Design the plate that holds a wafer under the needles of a probe station. Datum: its axis and the wafer plane; angles anticlockwise from the right.
- Wafers of 100 (with a 32.5 flat), 125 and 150 mm, 0.5 to 0.7 thick, held by vacuum of -80 kPa. Two valves: one alone must hold a 100 mm wafer.
- Flat within 0.01.
- Contact to the wafer's back: 200 V DC, 0.5 A. The test lead's M3 lug comes to the rim at 236°.
- An insulating ring lies 13 below the wafer plane. Its three M4 screws, on a circle of 110 at 30°, 150° and 270°, enter 5.5.
- Three 3 mm lift pins on a circle of 40, at 0°, 120° and 240°, pass through.
- Two M5 hose elbows, 9 thick, reach the rim at 200° and 218° and must stay under the wafer plane.
- Tweezers must be able to take a 150 mm wafer by its edge.
- 60 a year.

A back contact needs a metal face without an insulating skin, which rules out bare aluminium. I turn the chuck from brass, lap it flat to 0.01 and plate it with gold over nickel.

It is 145 across, so a 150 mm wafer overhangs by 2.5 for the tweezers.

Grooves 1 wide and 0.4 deep hold the wafer. The inner zone has radii 10, 30 and 44. The last stays 2.8 inside the flat of a 100 mm wafer, and the lift pins' holes lie midway between the first two, with 7.9 of sealing land on each side. The grooves alone pull with 2π x 84 x 1 mm² x 0.08 = 42 N. The outer zone, at 57 and 66, serves 150 mm wafers. The 57.5 flat of such a wafer lies 69.3 from its centre, 2.8 outside the last groove, as on a 100 mm wafer. With that groove at 68 only 0.8 would be left, and a wafer set down 1 off centre could open it. A 125 mm wafer leaves the last groove open, so it is held by the inner zone only.

Each zone has a 4 mm passage drilled in from the rim, 7 below the face, with 1.2 mm holes up to its grooves. At that depth a level elbow stays more than 2 under the wafer plane.

The part in build123d (millimetres):

```python
"""Chuck."""

from math import cos, radians, sin
from build123d import *

WAYS = {"+X": (1, 0, 0), "-X": (-1, 0, 0), "+Y": (0, 1, 0), "-Y": (0, -1, 0), "+Z": (0, 0, 1), "-Z": (0, 0, -1)}
TURNS = {"+X": (0, 90, 0), "-X": (0, -90, 0), "+Y": (-90, 0, 0), "-Y": (90, 0, 0), "+Z": (0, 0, 0), "-Z": (180, 0, 0)}
CENTRE = [(0, 0)]
CUT = Mode.SUBTRACT


def both(half, middle=0):
    return middle - half, middle + half


def polar(radius, angle, centre=(0, 0)):
    return centre[0] + radius * cos(radians(angle)), centre[1] + radius * sin(radians(angle))


def bolt_circle(d, count, start=0, centre=(0, 0)):
    return [polar(d / 2, start + 360 * i / count, centre) for i in range(count)]


def seat(origin, x, z):
    """A place whose x and z look the ways named."""
    return Plane(origin, x_dir=WAYS[x], z_dir=WAYS[z]).location


LIFT_PINS = bolt_circle(40, 3)
CHUCK_D = 145
CHUCK_T = 13
CHUCK_GROOVE = (1, 0.4)
CHUCK_ZONES = {200: (10, 30, 44), 218: (57, 66)}  # a port's angle: the radii of its grooves
CHUCK_CIRCLE = 110
CHUCK_SCREWS = bolt_circle(CHUCK_CIRCLE, 3, 30)
CHUCK_PORTS = [Rot(0, 0, angle) * Location((CHUCK_D / 2, 0, -7), TURNS["+X"]) for angle in CHUCK_ZONES]
CHUCK_LUG = Rot(0, 0, 236) * seat((CHUCK_D / 2, 0, -7), "-Y", "+X") * Rot(0, 0, 45)  # the chuck's test lead leaves under the elbows


def raise_sketch(sketch, axis, span, mode):
    low, high = sorted(span)
    plane = {"X": Plane.YZ.offset(low), "Y": Plane.XZ.offset(-low), "Z": Plane.XY.offset(low)}[axis]
    extrude(plane * sketch, amount=high - low, dir=WAYS["+" + axis], mode=mode)


def outline_of(corners):
    """A sketch through corners (u, v) or (u, v, radius)."""
    with BuildSketch(mode=Mode.PRIVATE) as sketch:
        Polygon(*[c[:2] for c in corners], align=None)
        for u, v, radius in (c for c in corners if len(c) == 3):
            fillet(sketch.vertices().sort_by_distance((u, v, 0))[0], radius)
    return sketch.sketch


def boss(d, axis, span, points=CENTRE, mode=Mode.ADD):
    with BuildSketch(mode=Mode.PRIVATE) as sketch:
        with Locations(*points):
            Circle(d / 2)
    raise_sketch(sketch.sketch, axis, span, mode)


def drill(d, axis, span, points=CENTRE):
    boss(d, axis, span, points, CUT)


def slant_drill(d, depth, places):
    """Holes that run from each place down its own z."""
    with Locations(*places):
        Cylinder(d / 2, depth, align=(Align.CENTER, Align.CENTER, Align.MAX), mode=CUT)


def turned(profile, mode=Mode.ADD):
    """A profile of corners (radius, z) revolved about z."""
    revolve(Plane.XZ * outline_of(profile), Axis.Z, mode=mode)


with BuildPart() as chuck:  # takes SEMI M1 wafers of 100, 125 and 150
    boss(CHUCK_D, "Z", (-CHUCK_T, 0))
    chamfer(chuck.edges().filter_by(GeomType.CIRCLE), 0.3)
    for (angle, radii), port in zip(CHUCK_ZONES.items(), CHUCK_PORTS):
        for radius in radii:
            inner, outer = both(CHUCK_GROOVE[0] / 2, radius)
            turned([(inner, 0), (inner, -CHUCK_GROOVE[1]), (outer, -CHUCK_GROOVE[1]), (outer, 0)], CUT)
        drill(1.2, "Z", (port.position.Z, 0), [polar(radius, angle) for radius in radii])
        slant_drill(4, CHUCK_D / 2 - radii[0] + 3, [port])
        slant_drill(5, 6.5, [port])
    slant_drill(3, 7, [CHUCK_LUG])
    drill(3.2, "Z", (-CHUCK_T, 0), LIFT_PINS)
    drill(4, "Z", (-CHUCK_T, 9 - CHUCK_T), CHUCK_SCREWS)

result = chuck.part
```
